The output of our strain wave gear is a rigid internal ring of 202 teeth. Take as datum the face by which it sits on the main bearing's inner ring.

Below the datum, the inner ring has an 88 mm recess, 7 deep, with an O-ring groove round its mouth out to 92 mm. It has 16 M5 threads on a 100 mm circle, and four M4 threads on that circle at 56.25 degrees from a bolt and every 90 from there. Above, the customer's flange takes a 110 mm register and bolts through to the M5 threads.

The mating gear has 200 teeth of 0.4 module, 20 degrees, profile shift 1.625, with tips on radius 40.84. They reach from 1.5 mm below the datum to 13.5 above. A cam lifts them by 0.4 mm, and they wind up slightly under load.

Peak torque is 433 Nm. It works in grease, must come off again for service, and is needed 5,000 times a year.

With two teeth more at the same module and shift, the pitch radius comes out 0.4 mm larger, which is just the cam's lift. Tips on radius 40.86 let the unbent gear slide through. Each tooth ends in a relief arc of 0.3 mm radius, so that teeth which arrive early under load are led in.

I turn the ring from 42CrMo4 tube that is already tempered to 30 HRC, broach the teeth right through, and grind the face, outside and pilot. No heat follows the broach, so nothing warps the teeth.

The body is 14 mm thick with a 3 mm pilot, and the teeth run through both, past each end of the mating gear. Sixteen clearance holes pass the customer's bolts. Four M4 screws sit in counterbores, so the face stays flat, and four M4 jacking threads push the ring off its seat. The wall outside the counterbores is only 1 mm, and thins to 0.3 mm at the face, where both edges are chamfered.

CAD program (FreeCAD, mm):

```python
"""Circular spline. z = 0 on the face that bears on the inner ring."""

import math
import FreeCAD as App
import Part
from FreeCAD import Vector

EDGE = 0.5  # chamfer on outer edges
LEAD = 0.3  # lead-in on pilots, seats and holes
PILOT = 0.02  # clearance on diameter between ground faces, off the shaft
flex_teeth, ring_teeth = 200, 202
pitch_d = 81.3
module = 0.4
shift = (pitch_d / module - flex_teeth) / 2
pressure_angle = 20  # involute flanks
addendum = 0.48 * module
ring_dedendum = module
tip_relief_height, tip_relief_r, tip_relief_angle = 0.16, 0.3, 60
ring_pitch_r = module * (ring_teeth / 2 + shift)
ring_tip_r, ring_root_r = ring_pitch_r - addendum, ring_pitch_r + ring_dedendum
bolt_hole = 5.5
pilot_d = 88
pilot_length = 3
spline_d, spline_width = 110, 14
spline_circle, spline_holes = 100, 16
spline_screws = 4
spline_thread = 4
screw_hole, counterbore_d, counterbore_depth = 4.5, 8, 4.3
spline_mouth, counterbore_mouth = 5.9, 8.4
jack_angle = 180 / spline_holes  # four small holes, each midway between two bolt holes; their M4 jacking thread
screw_angle = jack_angle + 180 / spline_screws
housing_turn = 277
output_turn = 1
key_turn = 321
cam_turn = key_turn + 90
flex_pitch, ring_pitch = 360 / flex_teeth, 360 / ring_teeth
mesh_turn = housing_turn + flex_pitch * round((cam_turn - housing_turn) / flex_pitch)  # the tooth on the cam's long axis
ring_phase = (mesh_turn - output_turn) % ring_pitch

Z = Vector(0, 0, 1)


def polar(r, angle):
    return r * math.cos(math.radians(angle)), r * math.sin(math.radians(angle))


def half_section(points):
    """A half section through (r, z) points."""
    corners = [Vector(r, 0, z) for r, z in points]
    return Part.Face(Part.makePolygon(corners + corners[:1]))


def half_angle(count, r):
    """Half the angle of a shifted tooth, or of an internal gear's gap, on a radius."""
    alpha, reference_r = math.radians(pressure_angle), module * count / 2
    base_r, thickness = reference_r * math.cos(alpha), module * (math.pi / 2 + 2 * shift * math.tan(alpha))
    roll = math.acos(base_r / r)
    return math.degrees(thickness / (2 * reference_r) + math.tan(alpha) - alpha - math.tan(roll) + roll)


def ring_flank():
    """One flank of the circular spline's gap on +x: from the root to the tip relief, and round its arc into the bore.

    Gives the root point, then the start, middle and end of the arc."""
    root, start = [Vector(*polar(r, half_angle(ring_teeth, r)), 0)
                   for r in (ring_root_r, ring_tip_r + tip_relief_height)]
    along = (start - root).normalize()
    centre = start + Vector(along.y, -along.x, 0) * tip_relief_r
    middle, end = [centre + App.Rotation(Z, -angle).multVec(start - centre)
                   for angle in (tip_relief_angle / 2, tip_relief_angle)]
    return root, start, middle, end


def ring_gap():
    """One gap between the circular spline's teeth, right through the ring."""
    depth = spline_width + 1
    flank = [Vector(p.x, p.y, -depth) for p in ring_flank()]
    root, start, middle, end = flank
    root_2, start_2, middle_2, end_2 = [Vector(p.x, -p.y, p.z) for p in flank]
    outline = Part.Wire([
        Part.LineSegment(root, start).toShape(),
        Part.Arc(start, middle, end).toShape(),
        Part.LineSegment(end, end_2).toShape(),
        Part.Arc(end_2, middle_2, start_2).toShape(),
        Part.LineSegment(start_2, root_2).toShape(),
        Part.LineSegment(root_2, root).toShape()])
    return Part.Face(outline).extrude(Vector(0, 0, 2 * depth))


def through_hole(x, y, radius):
    return Part.makeCylinder(radius, spline_width + pilot_length, Vector(x, y, -pilot_length))


def countersink(x, y, mouth_r, radius):
    """A 90 degree countersink in the top face, down to the given radius."""
    return Part.makeCone(mouth_r, radius, mouth_r - radius, Vector(x, y, spline_width), Vector(0, 0, -1))


spline_bolts = [polar(spline_circle / 2, k * 360 / spline_holes) for k in range(spline_holes)]
spline_screw_spots = [polar(spline_circle / 2, screw_angle + k * 360 / spline_screws) for k in range(spline_screws)]
jack_spots = [polar(spline_circle / 2, jack_angle + k * 360 / spline_screws) for k in range(spline_screws)]

r, pilot, top, gap = spline_d / 2, (pilot_d - PILOT) / 2, spline_width, ring_gap()
spline = half_section([
    (ring_tip_r, top - LEAD), (ring_tip_r + LEAD, top), (r - EDGE, top), (r, top - EDGE), (r, LEAD), (r - LEAD, 0),
    (pilot, 0), (pilot, LEAD - pilot_length), (pilot - LEAD, -pilot_length),
    (ring_tip_r + LEAD, -pilot_length), (ring_tip_r, LEAD - pilot_length)]).revolve(Vector(0, 0, 0), Z, 360)
spline.rotate(Vector(0, 0, 0), Z, ring_phase)  # the seam falls in a gap, not on a tooth

holes = []
for x, y in spline_bolts:
    holes += [through_hole(x, y, bolt_hole / 2), countersink(x, y, spline_mouth / 2, bolt_hole / 2)]
for x, y in spline_screw_spots:
    holes += [
        through_hole(x, y, screw_hole / 2),
        Part.makeCylinder(counterbore_d / 2, counterbore_depth, Vector(x, y, top - counterbore_depth)),
        countersink(x, y, counterbore_mouth / 2, counterbore_d / 2)]
for x, y in jack_spots:
    holes += [through_hole(x, y, spline_thread / 2), countersink(x, y, spline_thread / 2 + 0.1, spline_thread / 2)]
spline = spline.cut(holes)

spline = spline.cut([gap.rotated(Vector(0, 0, 0), Z, ring_phase + k * ring_pitch) for k in range(ring_teeth)])

result = spline
Part.show(result)
```
